Sixteen striking points are needed for the one robot we build this year. They stand on the leading faces of a combat robot's spinning bar and its cross blades, and are changed when blunt.

Each sits on a flat steel face 19 mm wide. An M5 countersunk screw, 16 mm long, comes through from behind. The steel is 10 mm thick on the bar and 8 mm on the blades, so 6 or 8 mm of the screw stands out of the face. The same spike must fit both.

A hit presses on the point with up to 800 N, along the screw's axis. The points meet steel and aluminium armour. Keep the spike under 22 mm high. The shop's furnace takes small parts.

This is in effect a hardened nut with a point. It is turned from 42CrMo4 and then hardened, which its size allows.

The foot is a hexagon, 10 mm across flats and 5 mm high, so a spanner holds it while the screw is tightened. At 11.5 mm across corners it stays within the 19 mm face. Above it the body is 9.6 mm round up to 10 mm, then tapers to the tip at 19 mm.

The tip is a 1.6 mm flat, not a needle: 800 N on 2.0 mm² is 400 MPa, which hardened steel carries.

The blind M5 hole is 11.5 mm deep, so the longer 8 mm of screw doesn't reach the end of its thread. About 6 mm of solid steel remains between the drill's point and the tip.

The part in build123d (millimetres):

```python
"""Spike. A hardened nut with a point."""

from build123d import *

PITCH = {3: 0.5, 4: 0.7, 5: 0.8, 6: 1, 8: 1.25}
DRILL_POINT = 0.6
SPIKE_AF, SPIKE_HEX, SPIKE_D, SPIKE_NECK, SPIKE_L, SPIKE_TIP = 10, 5, 9.6, 10, 19, 1.6
SPIKE_BORE = 11.5


def section(points):
    """Half of a turned piece's section, from its corners as (radius, z)."""
    with BuildSketch(Plane.XZ) as half:
        Polygon(*points, align=None)
    return half.sketch


def blind_hole(d, depth):
    """A tapped hole down from z = 0, which ends in the tap drill's point."""
    core = (d - PITCH[d]) / 2
    with BuildPart() as hole:
        revolve(section([(0, 0), (d / 2, 0), (d / 2, 1.5 * PITCH[d] - depth), (core, 1.5 * PITCH[d] - depth), (core, -depth),
                         (0, -depth - core * DRILL_POINT)]), Axis.Z)
    return hole.part


hole = blind_hole(5, SPIKE_BORE)
with BuildPart() as spike:
    with BuildSketch():
        RegularPolygon(SPIKE_AF / 2, 6, major_radius=False)
    extrude(amount=SPIKE_HEX)
    revolve(section([(0, 0), (SPIKE_D / 2, 0), (SPIKE_D / 2, SPIKE_NECK), (SPIKE_TIP / 2, SPIKE_L), (0, SPIKE_L)]), Axis.Z)
    add(hole, rotation=(180, 0, 0), mode=Mode.SUBTRACT)

result = spike.part
```
